Cables rise through the middle of a robot's swivel joint and twist by up to 170° each way. They must not chafe on steel. Please design the lining for that passage; we build 40 robots a year.

Take the lower end of the fixed steel tube as zero, with up as positive. The tube runs to 116 mm, with a 56 mm bore and a 62 mm outside. Below it is an iron deck, from 0 to -20 mm, with a 64 mm hole. A rubber closure that turns with the robot lies at 123 mm. Two cables pass through, held by the closure: a 22 mm harness centred 13.4 mm off the axis and a 15 mm weld cable centred 15.2 mm off it. As they turn, they sweep a 49 mm circle. The lining stays with the tube and must not creep out as the cables move. Dust and some grease from the cables reach it.

Rubbing cables call for a slippery, tough plastic that grease doesn't attack, so this is acetal, turned from bar in two chuckings.

The bore is 50 mm, just over the 49 mm that the cables need. The outside is 56.08 mm, a light press in the 56 mm tube, and leaves a wall of 3 mm.

The sleeve starts at -24 mm, so it covers the deck's edge and ends 4 mm below it. At the top a 61 mm flange, 5 mm thick, rests on the tube's end. It sets the depth, stops the liner slipping down, and stays 2 mm clear of the turning rubber.

Against rising, the press alone isn't enough. Across 56 mm, acetal shrinks about 0.0055 mm per °C more than steel, so cooling by 15 °C uses up the whole 0.08 mm, and the plastic also relaxes with time. The liner could then creep up 2 mm and rub on the turning rubber. So it has a groove round the outside, from 0 to -2.5 mm, 1 mm deep, which leaves 2 mm of wall. A snap ring of 2 mm wire goes in there, under the tube's end, before the tube is set on the deck. It stops the liner within 1 mm, short of the rubber. At 58 mm outside, the ring clears the deck's 64 mm hole.

Cables bend most where they leave the bore. The upper mouth therefore has a 4 mm radius. The lower end is rounded by 1.4 mm inside and outside, nearly the whole wall, which also helps it enter the tube.

The part in CadQuery (millimetres):

```python
"""Swivel liner."""

import cadquery as cq

TUBE_BORE = 56
TUBE_L = 116
SWIVEL_LINER = [(TUBE_BORE / 2 + 0.04, -24), (TUBE_BORE / 2 + 0.04, TUBE_L), (30.5, TUBE_L), (30.5, TUBE_L + 5), (25, TUBE_L + 5), (25, -24)]
RING_GROOVE = [(TUBE_BORE / 2 - 0.96, -2.5), (30, -2.5), (30, 0), (TUBE_BORE / 2 - 0.96, 0)]  # for a snap ring of 2 mm wire, under the tube's end


def spin(profile):
    """Revolves corners (radius, z) about the z axis."""
    return cq.Workplane("XZ").polyline(profile).close().revolve(360, (0, 0, 0), (0, 1, 0))


liner = (
    spin(SWIVEL_LINER)
    .faces("<Z").edges().fillet(1.4)
    .faces(">Z").edges(cq.selectors.RadiusNthSelector(0)).fillet(4)
    .faces(">Z").edges(cq.selectors.RadiusNthSelector(-1)).fillet(1)
    .cut(spin(RING_GROOVE))
)

result = liner
```
